Design the gear housing and swing arm of a robot vacuum's left drive wheel.

Datum: pivot axis; x to the axle, y up, z outward from the housing's inner face.

- Motor on the pivot, behind z 0: 24.4 diameter with its front edge rounded 0.7, 31 long, boss 6.5, two M3 threads 17 apart along y.
- 2 mm gear pins at x 17.1 and 34.2, gears 27.8 across; axle at x 54 in an 8 × 3.2 bush, gear 33.2 across. Gears lie between z 2.3 and 13.4; a cover with the outer journal closes z 14, on three 2.2 mm tapping screws.
- Chassis cradle: bore 28.8, z −21.3 to −18.7.
- Wheel on the axle: 65 across, z −17.3 to −1.3.
- Spring: 13.9 N along +x at (−4, 27), z 12.5.
- Stops: one above the arm at x 22; a bar edge at (11.7, 22) must end the drop at 28°.
- Switch plunger at (−15.6, 8.2), z 5.3: press it 1 mm up at 23 mm of axle drop.

Wheel load 10.3 N, or 110 N when the shell presses on the housing above the axle. Greased. Yearly: 100,000.

One ABS moulding does three jobs: gear room, motor mount and pivot. The outline is two arcs, 15.2 mm in radius at the pivot and 19 mm at the axle, joined by tangents. With 1.6 mm walls it clears the first large gear by about 0.7 mm.

A sleeve 23 mm long surrounds the motor, and its outside, 28.3 to 28.8 mm across with draft, turns in the chassis cradle. Two ribs on the sleeve end about 0.2 mm from the cradle's wall and locate the arm sideways.

A horn 3 mm thick carries the spring's eye. At its 11 mm wide root the stress is 13.9 × 18 / (3 × 11² / 6) = 4 MPa. Its straight rear edge meets the bar at 28°.

A finger ahead of the pivot reaches 20 mm out and lifts the plunger as the wheel drops. The bush sits in a seat with six small crush ribs, which grip it whatever the moulding shrinks to. A press above the axle reaches it through the 2 mm floor, edge on.

CAD program (CadQuery, mm):

```python
"""Left wheel case."""

from math import acos, cos, degrees, hypot, radians, sin, tan
import cadquery as cq

THIN = 1.6
DRAFT = 1
RIB_DRAFT = 0.6
ROOT_R = 0.6  # at the roots of ribs; corners between walls have up to half the wall
CLEAR = 3.2
SMALL_PILOT = 1.75
WHEEL_MODULE, PINION_TEETH, CLUSTER_TEETH, OUTPUT_TEETH = 0.6, 12, 45, 54
STAGE = WHEEL_MODULE * (PINION_TEETH + CLUSTER_TEETH) / 2
ARM = 2 * STAGE + WHEEL_MODULE * (PINION_TEETH + OUTPUT_TEETH) / 2
CASE_Y, CASE_H, CASE_FLOOR = 120.3, 14, 2  # from the robot's middle to the case's inner face; then depth and floor, from that face outward
CASE_NOSE_R, CASE_TAIL_R = 15.2, 19
CASE_SCREWS = [(-11, 0), (41, 16.6), (41, -16.6)]
GEAR_Z = (2.6, 6, 9.4)
SLEEVE_D = 28.8
SLEEVE_L = 23
AXLE_D = 5
BUSH_D, BUSH_L = 8, 3.2
HORN_EYE, HORN_T, FINGER_R, FINGER_T = (-4, 27), 3, 20, 3
WHEEL_MOTOR_D = 24.4
WHEEL_MOTOR_HOLES = 17
WELL_IN = 101.5


def polar(r, angle, x=0, y=0):
    return (x + r * cos(radians(angle)), y + r * sin(radians(angle)))


def facing(z0, z1):
    """A workplane at z0 that looks toward z1."""
    return cq.Workplane(cq.Plane((0, 0, z0), (1, 0, 0), (0, 0, 1 if z1 > z0 else -1)))


def block(x0, x1, width, z0, z1, draft=RIB_DRAFT):
    """A block astride the x axis that narrows toward z1."""
    return facing(z0, z1).center((x0 + x1) / 2, 0).rect(x1 - x0, width).extrude(abs(z1 - z0), taper=draft)


def pegs(places, d, z0, z1, draft=RIB_DRAFT):
    """Round posts or holes, d across at their tip z1 and wider at z0."""
    height = abs(z1 - z0)
    tip, root = d / 2, d / 2 + height * tan(radians(draft))
    if draft:
        peg = cq.Solid.makeCone(*((root, tip) if z1 > z0 else (tip, root)), height)
    else:
        peg = cq.Solid.makeCylinder(tip, height)
    plane = cq.Workplane("XY", origin=(0, 0, min(z0, z1)))
    return plane.pushPoints(places).eachpoint(lambda place: peg.moved(place), True)


def holes(part, places, d, z0, z1, lead=0):
    """Pin holes from z0 to z1, with a lead-in at z0."""
    part = part.cut(pegs(places, d, z0, z1, 0))
    if lead:
        part = part.cut(pegs(places, d - 0.2, z0, z0 + (lead + 0.1) * (1 if z1 > z0 else -1), 45))
    return part


def pilots(part, places, d, z0, z1):
    """Drafted holes for tapping screws, d across at 3 below their lead-in at z0."""
    d -= 2 * (abs(z1 - z0) - 3) * tan(radians(RIB_DRAFT))
    part = part.cut(pegs(places, d, z0, z1))
    # the lead-in is sized from the hole's tip
    return part


def crush_ribs(places, z0, z1):
    """They reach 0.1 into what is pressed in and grip it, whatever the seat shrinks to."""
    return pegs(places, 0.8, z0, z1, 0)


def ribs_round(d, count, z0, z1, x=0):
    return crush_ribs([polar(d / 2 + 0.3, 360 * (k + 0.5) / count, x) for k in range(count)], z0, z1)


def arm(inset, z0, z1):
    """Two circles and their tangents, narrowing toward z1."""
    r0, r1 = CASE_NOSE_R - inset, CASE_TAIL_R - inset
    side = degrees(acos((r0 - r1) / ARM))
    return (
        facing(z0, z1)
        .moveTo(*polar(r0, side))
        .threePointArc((-r0, 0), polar(r0, -side))
        .lineTo(*polar(r1, -side, ARM))
        .threePointArc((ARM + r1, 0), polar(r1, side, ARM))
        .close()
        .extrude(abs(z1 - z0), taper=DRAFT)
    )


O = [(0, 0)]
GEAR_PINS = [(STAGE, 0), (2 * STAGE, 0)]
AXLE = [(ARM, 0)]
SLEEVE_RIB_Z = WELL_IN + 0.3 - CASE_Y


def sleeve_corner(edge):
    """The inside corners of the motor sleeve, its ribs and the case's inner face."""
    p = edge.positionAt(0.5)
    r = hypot(p.x, p.y)
    on_sleeve = r < SLEEVE_D / 2 + 0.1
    if abs(p.z) < 0.01:
        return on_sleeve or (p.x > 0 and r < CASE_NOSE_R + 0.8)
    return on_sleeve and (abs(p.z - SLEEVE_RIB_Z / 2) < 0.5 or abs(p.z - SLEEVE_RIB_Z) < 0.01)


case = arm(0, CASE_H, 0)

# Horn for the spring; its rear edge stops the arm's drop
horn = (
    cq.Workplane("XY", origin=(0, 0, CASE_H - HORN_T))
    .moveTo(-11, 9)
    .lineTo(0, 9)
    .lineTo(0, HORN_EYE[1])
    .threePointArc((HORN_EYE[0], HORN_EYE[1] - HORN_EYE[0]), (2 * HORN_EYE[0], HORN_EYE[1]))
    .close()
    .extrude(HORN_T)
)
case = holes(case.union(horn), [HORN_EYE], 3, CASE_H, CASE_H - HORN_T)
case = case.union(block(-FINGER_R, 1 - CASE_NOSE_R, FINGER_T, CASE_H, 0))  # rises into the drop switch
case = case.cut(arm(THIN, CASE_H, CASE_FLOOR).faces("<Z").edges().fillet(THIN / 2))
case = case.union(pegs(CASE_SCREWS[1:], 4.8, CASE_H, 0, DRAFT))
case = case.union(pegs(CASE_SCREWS[:1], 4.8, 1, CASE_H))
case = case.union(block(-14.2, CASE_SCREWS[0][0], 3.2, 1, CASE_H))
case = pilots(case, CASE_SCREWS, SMALL_PILOT, CASE_H, CASE_FLOOR)
case = case.cut(pegs(CASE_SCREWS, SMALL_PILOT - 0.2, CASE_H, CASE_H - 0.4, 45))

# Motor sleeve, which is the inner journal; the ends of its ribs locate the arm
case = case.union(pegs(O, SLEEVE_D - 0.5, 0, -SLEEVE_L))
for angle in (-35, 35):
    rib = block(13.5, CASE_NOSE_R + 0.5, 1.6, 0, SLEEVE_RIB_Z)
    case = case.union(rib.rotate((0, 0, 0), (0, 0, 1), angle))
case = case.cut(pegs(O, WHEEL_MOTOR_D + 0.2, -SLEEVE_L, 0))
case = case.edges().filter(sleeve_corner).fillet(0.5)
case = holes(case, O, 6.6, 0, CASE_FLOOR)
case = holes(case, [(0, -WHEEL_MOTOR_HOLES / 2), (0, WHEEL_MOTOR_HOLES / 2)], CLEAR, 0, CASE_FLOOR)

for pin, z in zip(GEAR_PINS, GEAR_Z):
    case = case.union(pegs([pin], 5, 1, z - 0.2))
    case = holes(case, [pin], 1.97, z - 0.2, 0, 0.3)

case = case.union(pegs(AXLE, 11, 1, 1.2 + BUSH_L))
case = case.edges(
    cq.selectors.BoxSelector(
        (ARM - 6, -6, CASE_FLOOR - 0.1), (ARM + 6, 6, CASE_FLOOR + 0.1), boundingbox=True
    )
).fillet(ROOT_R)
case = holes(case, AXLE, BUSH_D - 0.06, 1.2 + BUSH_L, 1.2, 0.3)
case = case.union(ribs_round(BUSH_D, 6, 1, 0.8 + BUSH_L, ARM))
case = holes(case, AXLE, AXLE_D + 0.6, 0, 2)

result = case
```
